- Seals the removable door of a wafer pod against the pod's frame, all round.
- Sizes in mm; depths run from the door's front face into the pod.
- Door: outline 365 x 307, corners of radius 22. A groove 3 wide runs 5.3 inside that outline, from its floor at depth 19 to the door's back at 22.
- Frame: a flat shoulder at depth 24.5, from 9.5 to 0.9 inside the door's outline.
- The closing door moves straight at the shoulder. Its latches allow about 50 N for the whole seal.
- Up to 10 mbar inside. Latch play, the door's bow and this pressure may open the gap by an estimated 0.8; it must stay shut.
- Replaced yearly by hand, with the door left assembled. No glue.
- Nitrogen, pure water, drying at 60 °C. It must not shed particles.
- Quantity: 30,000 a year.

With only 50 N for about 1.27 m of seal, there is 0.04 N per millimetre. A solid cord would need far more to close, so the gasket seals with a thin lip that bends.

The lip leans outward and thins from 1.4 to 1.0 mm, measured across the door. Drawn free, it reaches depth 26.1, and the shoulder bends it back by 1.6, or 23% of the gasket's 7.1 mm height. If the gap opens by 0.8, half of that bend remains. This margin is to be tested under pressure.

The bead is 3.36 wide in the 3 mm groove. That 11% of squeeze holds the gasket and closes the path beneath it, yet it still pulls out by hand. The foot is 2 wide, to find the groove; the neck is 2.4 wide, so only the bead rubs.

It is injection moulded in TPE as one closed loop, with no joint to leak. The mould parts beside the lip's tip and at the bead, off the lip's sealing face, and the soft bead strips out.

CAD program (build123d, mm):

```python
"""Gasket."""

from functools import cache
from build123d import *

DOOR_W = 365
DOOR_H = 307
DOOR_R = 22
SHOULDER = 24.5  # the gasket's seat, behind the door face
DOOR_T = 22
PANEL = 3
TRAY = DOOR_T - PANEL
GASKET_INSET, GASKET_GROOVE = 5.3, 3


def outline(points, plane=Plane.XY):
    """A sketch through the points; a third number rounds that corner."""
    clockwise = sum(a[0] * b[1] - a[1] * b[0] for a, b in zip(points, points[1:] + points[:1])) < 0
    with BuildSketch(plane) as sketch:
        Polygon(*[p[:2] for p in (points[::-1] if clockwise else points)], align=None)
        for p in points:
            if len(p) == 3:
                fillet(sketch.vertices().sort_by_distance((*p[:2], 0))[0], p[2])
    return sketch.sketch


def gasket_loop(profile):
    """A section, (outward, depth), carried round the gasket's line."""
    x, y, r = DOOR_W / 2 - DOOR_R, DOOR_H / 2 - DOOR_R, DOOR_R - GASKET_INSET
    with BuildPart() as part:
        side = outline([(x + r + u, z) for u, z in profile], Plane.XZ.offset(-y))
        extrude(side, y, dir=(0, -1, 0))
        revolve(side, Axis((x, y, 0), (0, 0, 1)), 90)
        extrude(outline([(y + r + u, z) for u, z in profile], Plane.YZ), x)
        mirror(about=Plane.XZ)
        mirror(about=Plane.YZ)
    return part.part


GASKET_TIP = (2.7, SHOULDER + 1.6)  # the lip is drawn free; the shoulder bends it over by 1.6 of the gasket's 7.1, with about 50 N


@cache
def make_gasket():
    bead, (u, z) = GASKET_GROOVE * 1.12 / 2, GASKET_TIP
    return gasket_loop([(-1, TRAY), (1, TRAY), (bead, TRAY + 1), (bead, TRAY + 1.6), (1.2, TRAY + 2.2), (1.2, DOOR_T), (0.2, DOOR_T + 0.4),
                        (u, z), (u - 1, z), (-1.2, DOOR_T + 0.4), (-1.2, TRAY + 2.2), (-bead, TRAY + 1.6), (-bead, TRAY + 1)])


result = make_gasket()
```
